Each outer suction pad of a glass lifter hangs on an arm by one stud, which lets it settle on the glass. z starts at the back of the pad's plate and points away from the glass.

- Pad plate: 15 mm thick, M12 thread right through, with a 2 mm pocket in the rubber beyond. The glass face is at z = -25.
- Arm: 40 mm square tube with 4 mm walls and 16.5 mm holes in both; faces at z = 35 and 75 with the pad extended.
- Travel: 6 mm toward the arm, then a firm stop.
- Spring: 21.6 mm inside, 26 mm outside, 22 mm long when extended, bearing on the arm.
- Far end: M12 washer, 2.5 mm, and lock nut, 14.4 mm high.
- Load: 981 N, along the stud or across it at the glass.
- 800 a year, outdoors.

Across the stud is the worse load. It acts 60 mm from the arm's near wall: 981 N x 60 mm = 59 N m, or 146 MPa in a 16 mm shank. C45 takes twice that, with little to spare.

Hexagon bar of 27 mm saves milling. The hexagon is left from z = 0 to 13, where it serves as spanner grip, as seat against the plate and as seat for the spring. Turning then gives a 20 mm guide inside the spring, up to z = 29. Its shoulder meets the arm after 6 mm of travel.

The 16 mm shank slides in both walls and ends at z = 75, level with the arm's outer face. The washer is clamped on this shoulder, so the nut can be tight while the pad still floats.

The foot thread is 16 mm long: through the plate and 1 mm into the pocket. The outer thread is 19 mm, which takes washer and nut with 2 mm over. Tightened hard, the hexagon carries the bending past the foot's relief.

The part in CadQuery (millimetres):

```python
"""Arm pad stud."""

import math
import cadquery as cq

PITCH = {3: 0.5, 4: 0.7, 6: 1, 10: 1.5, 12: 1.75, 16: 2}
RELIEF = 3  # width of a thread's relief
EDGE = 1  # lead-in chamfers
CENTRE_HOLE = 4
CENTRE_POINT = 60
TUBE = 50
TUBE_LOW = 55
TUBE_MID = TUBE_LOW + TUBE / 2
ARM = 40
PAD_BACK = 25
PAD_FLOAT = 6
STUD_D = 16
STUD_GUIDE = 20
STUD_HEX = 27
STUD_M = 12
STUD_THREAD = 16
STUD_TIP = 19
PAD_SPRING = dict(wire=2.2, outer=26, active_coils=3, free_length=30, fitted_length=22)


def root(m, pitch):
    """Diameter of a thread's relief."""
    return round(m - 1.4 * pitch, 1)


def thread_end(m, shoulder, length):
    """(radius, height) corners of a threaded end, from its shoulder to its chamfered tip."""
    lead = 1.5 * EDGE if m > 6 else EDGE
    return [(m / 2, shoulder), (m / 2, shoulder + length - math.copysign(lead, length)), (m / 2 - lead, shoulder + length)]


def stud_levels(tube):
    """Top of the hexagon, the stop shoulder and the washer's shoulder, from the pad plate's back."""
    under = TUBE_MID - tube / 2 - PAD_BACK
    return under - PAD_SPRING["fitted_length"], under - PAD_FLOAT, under + tube


STUD_FOOT = thread_end(STUD_M, 0, -STUD_THREAD)[::-1]

collar, stop, top = stud_levels(ARM)
profile = [
    (0, -STUD_THREAD),
    *STUD_FOOT,
    (STUD_GUIDE / 2, 0),
    (STUD_GUIDE / 2, stop),
    (STUD_D / 2, stop),
    (STUD_D / 2, top - EDGE / 2),
    (STUD_D / 2 - EDGE / 2, top),
    *thread_end(STUD_M, top, STUD_TIP),
    (0, top + STUD_TIP),
]
stud = cq.Workplane("XZ").polyline(profile).close().revolve(360, (0, 0, 0), (0, 1, 0))

for low in (-RELIEF, top):
    groove = (
        cq.Workplane("XY", origin=(0, 0, low))
        .circle(STUD_GUIDE / 2)
        .circle(root(STUD_M, PITCH[STUD_M]) / 2)
        .extrude(RELIEF)
    )
    stud = stud.cut(groove)

hexagon = cq.Workplane("XY").polygon(6, STUD_HEX / math.cos(math.radians(30))).extrude(collar)
stud = stud.union(hexagon)

centre_depth = CENTRE_HOLE / 2 / math.tan(math.radians(CENTRE_POINT / 2))
centre = (
    cq.Workplane("XZ", origin=(0, 0, top + STUD_TIP))
    .polyline([(0, 0), (CENTRE_HOLE / 2, 0), (0, -centre_depth)])
    .close()
    .revolve(360, (0, 0, 0), (0, 1, 0))
)

result = stud.cut(centre)
```
